The upper deck of our quadcopter frame carries the battery, with an action camera tied down ahead of it. Together they press with 30 N, spread along the deck. Origin midway between the motors, y to the nose.

It sits on M3 posts at (±15, 64.5), (±10, ±34.5) and (±9, -82.5). Two upright camera plates push tabs into it from below, 2 x 3.6 mm and 2.4 mm high, at (±10.75, 63) and (±10.75, 40); the tabs must hold the uprights in place and stay below the surface. Between tabs they touch the deck, except from y = 45.5 to 58. An SMA antenna socket with a 6.35 mm thread goes on the centre line at the tail, and its cable needs tying. Propellers of 152.4 mm turn about (±97.2, ±86.3), so stay out of their circles. Light weight counts. 5,000 a year; the shop routs laminate, but no carbon or glass fibre.

The load hangs on the 69 mm span between the middle posts. I use 2.5 mm carbon-epoxy twill with one set of fibres along y, which also hides the 2.4 mm tabs, and open the span into a lattice to save mass.

Two side rails, at least 4.5 mm wide, carry it: 30 × 69 / 8 = 259 N mm on 2 × 4.5 × 2.5² / 6 = 9.4 mm³ gives 28 MPa. The lattice's spine and diagonals add to that.

The twill takes 600 MPa in bending, 21 times this load. Phenolic laminate would hold at full thrust, but it breaks at some 100 MPa, under four times this load, and a crash exceeds that. In laminate the deck is not fit to fly. We buy the deck in ready cut, because our shop routs no carbon.

The nose is the widest part and passes the propeller circles with 5 mm to spare. Of three angled slots on each side, the front two, at y = 50 and 55.5, take the action camera's ties; the upright mostly covers the third. Tab slots are 2.1 x 3.65 mm, with relieved corners so that a square tab enters. The antenna gets a 7 mm hole at y = -70 between two tie slots. Post holes are 3.2 mm.

The part in CadQuery (millimetres):

```python
"""Top plate. Cut from carbon-epoxy twill only, with one set of fibres along y."""

import math
import cadquery as cq

PLATE_T = 2.5  # top and bottom
CAMERA_PLATE_T = 2
EDGE_BREAK = 0.3  # cut on the face that lies up on the router; tumbling breaks the other edges
CORNER_R = 0.8  # smallest inside radius in the plates, but for the tab slots
M3_CLEAR = 3.2
NOSE_X, NOSE_Y = 15, 64.5  # long standoff
INNER_X, INNER_Y = 10, 34.5  # short standoff, fore and aft
TAIL_X, TAIL_Y = 9, -82.5  # long standoff
ANTENNA_Y, ANTENNA_D = -70, 7  # SMA bulkhead socket
TIE_SLOT_X, TIE_SLOT = 5.5, (4, 1.8)
DECK_SLOT_X, DECK_SLOT_Y, DECK_SLOT_PITCH, DECK_SLOT_COUNT = 10, 50, 5.5, 3  # for the action camera's ties
DECK_SLOT, DECK_SLOT_ANGLE = (4, 2.2), 30
CAMERA_GAP = 19.5  # 19 mm micro camera, or a 19.3 mm board
CAMERA_PLATE_X = (CAMERA_GAP + CAMERA_PLATE_T) / 2
TAB_W = 3.6
TAB_SLOT = (CAMERA_PLATE_T + 0.1, TAB_W + 0.05)  # a snug fit on the tab
DOG_BONE_R, DOG_BONE_ANGLE = 0.55, 30  # the cutter runs out into each corner of a slot, mostly into its sides
FRONT_TAB, REAR_TAB = -1.5, -24.5  # behind the nose standoffs, so negative
SWELL = [(13.5, 6, 3), (14.5, 4, 3), (14.5, -4, 3), (13.5, -6, 3)]  # of each side rail, between the two places for a battery strap
TOP_HALF = [(3.5, 64.5, 8), (9, 68, 4), (9.5, 73, 0.5), (16.5, 71, 9), (20, 61.5, 4), (14, 55.5, 2), (14, 45, 40),
            (15, 31, 2), (13.5, 28, 2), *SWELL, (13.5, -26, 3), (15.5, -30, 4), (16.5, -37.5, 3), (12.5, -43.5, 3), (10, -65, 3),
            (14.5, -70.5, 2), (12, -85.5, 1.5), (6.5, -89, 0.5), (5.5, -80.5, 1.5), (0, -77, 3)]
TOP_EYE = [(4.5, 62.5, 1.2), (6, 61, 2), (7, 54, 1), (5, 52, 1), (1.5, 56, 1.2), (2, 60, 3)]
TOP_SHIELD_HALF = [(0, 35, 2), (6.5, 38, 1.2), (6.5, 40.5, 1)]
SPINE, RAIL = 1.2, 9  # half width of the lattice's spine and cross bar, and inner edge of its side rails
LATTICE_INNER = [(SPINE, SPINE, CORNER_R), (RAIL, SPINE, CORNER_R), (RAIL, 3.5, CORNER_R), (SPINE, 11.5, CORNER_R)]
LATTICE_SIDE = [(RAIL, 6.5, CORNER_R), (RAIL, 22.5, CORNER_R), (2, 14.5, CORNER_R)]
LATTICE_END = [(SPINE, 17.5, CORNER_R), (8.5, 26, CORNER_R), (SPINE, 33, CORNER_R)]
TOP_WINDOW_HALF = [(0, -36, 2), (6, -41.5, 1.5), (4, -60.5, 2), (0, -62.5, 3)]


def rounded(corners):
    """A plate-thick solid from corners (x, y, radius)."""
    points = [cq.Vector(x, y) for x, y, _ in corners]
    outline = cq.Workplane("XY")
    for i, (point, (_, _, r)) in enumerate(zip(points, corners)):
        back = (points[i - 1] - point).normalized()
        ahead = (points[(i + 1) % len(points)] - point).normalized()
        half_angle = back.getAngle(ahead) / 2
        setback = r / math.tan(half_angle)
        start = point + back * setback
        middle = point + (back + ahead).normalized() * (r / math.sin(half_angle) - r)
        end = point + ahead * setback
        outline = outline.lineTo(start.x, start.y) if i else outline.moveTo(start.x, start.y)
        outline = outline.threePointArc((middle.x, middle.y), (end.x, end.y))
    return outline.close().extrude(PLATE_T)


def whole(half):
    """The corners of a half, and their mirror image across the centre line."""
    return half + [(-x, y, r) for x, y, r in reversed(half) if x]


def pair(corners):
    """The corners of a right-hand window and of its left-hand twin."""
    return [[(side * x, y, r) for x, y, r in corners] for side in (1, -1)]


def flipped(corners):
    """The mirror image across the x axis, running the same way round."""
    return [(x, -y, r) for x, y, r in reversed(corners)]


def two(x, y):
    return [(x, y), (-x, y)]


def four(x, y):
    return two(x, y) + two(x, -y)


def tab_slot():
    """A slot for a camera plate's tab: flat sides and ends, with dog-boned corners."""
    x, y = TAB_SLOT[0] / 2, TAB_SLOT[1] / 2
    # each corner is a half circle through the corner point, from the side to the end
    end_x = x - 2 * DOG_BONE_R * math.sin(math.radians(DOG_BONE_ANGLE))
    side_y = y - 2 * DOG_BONE_R * math.cos(math.radians(DOG_BONE_ANGLE))
    return (
        cq.Workplane("XY")
        .moveTo(x, -side_y)
        .lineTo(x, side_y)
        .threePointArc((x, y), (end_x, y))
        .lineTo(-end_x, y)
        .threePointArc((-x, y), (-x, side_y))
        .lineTo(-x, -side_y)
        .threePointArc((-x, -y), (-end_x, -y))
        .lineTo(end_x, -y)
        .threePointArc((x, -y), (x, -side_y))
        .close()
        .extrude(PLATE_T)
    )


def make_top_plate():
    plate = rounded(whole(TOP_HALF)).faces(">Z").edges().chamfer(EDGE_BREAK)

    windows = []
    for window in (LATTICE_INNER, LATTICE_SIDE, LATTICE_END):
        windows += pair(window) + pair(flipped(window))
    windows += pair(TOP_EYE)
    windows += [whole(TOP_SHIELD_HALF), whole(TOP_WINDOW_HALF)]
    for window in windows:
        plate = plate.cut(rounded(window))

    for side in (1, -1):
        plate = plate.cut(
            cq.Workplane("XY", origin=(side * DECK_SLOT_X, DECK_SLOT_Y, 0))
            .rarray(1, DECK_SLOT_PITCH, 1, DECK_SLOT_COUNT)
            .slot2D(*DECK_SLOT, side * DECK_SLOT_ANGLE)
            .extrude(PLATE_T)
        )

    slot = tab_slot()
    for x, y in two(CAMERA_PLATE_X, NOSE_Y + FRONT_TAB) + two(CAMERA_PLATE_X, NOSE_Y + REAR_TAB):
        plate = plate.cut(slot.translate((x, y, 0)))

    antenna = cq.Workplane("XY").center(0, ANTENNA_Y).circle(ANTENNA_D / 2).extrude(PLATE_T)
    ties = cq.Workplane("XY").pushPoints(two(TIE_SLOT_X, ANTENNA_Y)).slot2D(*TIE_SLOT, 90).extrude(PLATE_T)
    screws = (
        cq.Workplane("XY")
        .pushPoints(two(NOSE_X, NOSE_Y) + two(TAIL_X, TAIL_Y) + four(INNER_X, INNER_Y))
        .circle(M3_CLEAR / 2)
        .extrude(PLATE_T)
    )
    return plate.cut(antenna).cut(ties).cut(screws)


result = make_top_plate()
```
